- A fuse carrier hangs by this pin in two open hooks. It must drop in and lift out when the carrier hangs down, and be captive when it is shut.
- Datum: middle of the pin.
- Toggle: cast bronze, 47 mm wide over all, 12 mm bores, hubs from 14 to 23.5 mm either side. The pin must not turn in it.
- Between the hubs: a latch plate with 12.3 mm holes that turns freely, and a spring coil with a 14 mm bore.
- Hooks: 4 mm steel, inner faces 24.5 mm either side. Each has a 12.6 mm round seat, entered through a neck 10.5 mm wide.
- The knock at the end of a fall presses each end with about 2.3 kN.
- No greasing; rain. 3,000 a year.

A neck narrower than the seat makes the hook a keyhole: a round journal can't pass it, but one with a flat can, if it is turned close to the right angle. The pin is 11.96 mm in diameter. A flat on each end leaves 9.5 mm, which slips through the 10.5 mm neck when the carrier hangs down.

The flats are 6.5 mm long and start at the toggle's outer faces, so the hubs and the latch plate keep the full round. With a length of 60 mm the ends stand 1.5 mm outside the hooks.

A 9 mm knurl, 12.08 mm across, bites into one hub and holds the flats at their angle; a fixture sets it on pressing in.

At the flat 96 mm² remain, so the knock shears it with 2,300 / 96 = 24 MPa. Hard-drawn aluminium bronze takes that and doesn't rust in the hooks. The pin is turned from bar and the flats are milled.

CAD program (build123d, mm):

```python
"""Journal pin. It stands on z = 0 along z, so the brief's datum, its middle, is at z = 30."""

from build123d import *

JOURNAL_D = 12
JOURNAL_L = 60
JOURNAL_FLAT = 3.5
FORK_OUT = 23.5
JOURNAL_PLAY = 0.04
KNURL_D = 12.08
KNURL_L = 9
UP, DOWN = (Align.CENTER, Align.CENTER, Align.MIN), (Align.CENTER, Align.CENTER, Align.MAX)


def make_round(d, length, bore=0, edge=0):
    """A rod, pin, tube, disc or washer that stands on z = 0."""
    with BuildPart() as part:
        Cylinder(d / 2, length, align=UP)
        if edge:
            chamfer(part.edges().filter_by(GeomType.CIRCLE), edge)
        if bore:
            Hole(bore / 2)
    return part.part


with BuildPart() as part:
    add(make_round(JOURNAL_D - JOURNAL_PLAY, JOURNAL_L, edge=1))
    with Locations((0, 0, JOURNAL_L / 2 + FORK_OUT)):  # the knurl bites into one hub
        Cylinder(KNURL_D / 2, KNURL_L, align=DOWN)
    with Locations(*[(JOURNAL_FLAT + JOURNAL_D / 2, 0, z) for z in (0, JOURNAL_L)]):
        Box(JOURNAL_D, JOURNAL_D, JOURNAL_L - 2 * FORK_OUT, mode=Mode.SUBTRACT)

result = part.part
```
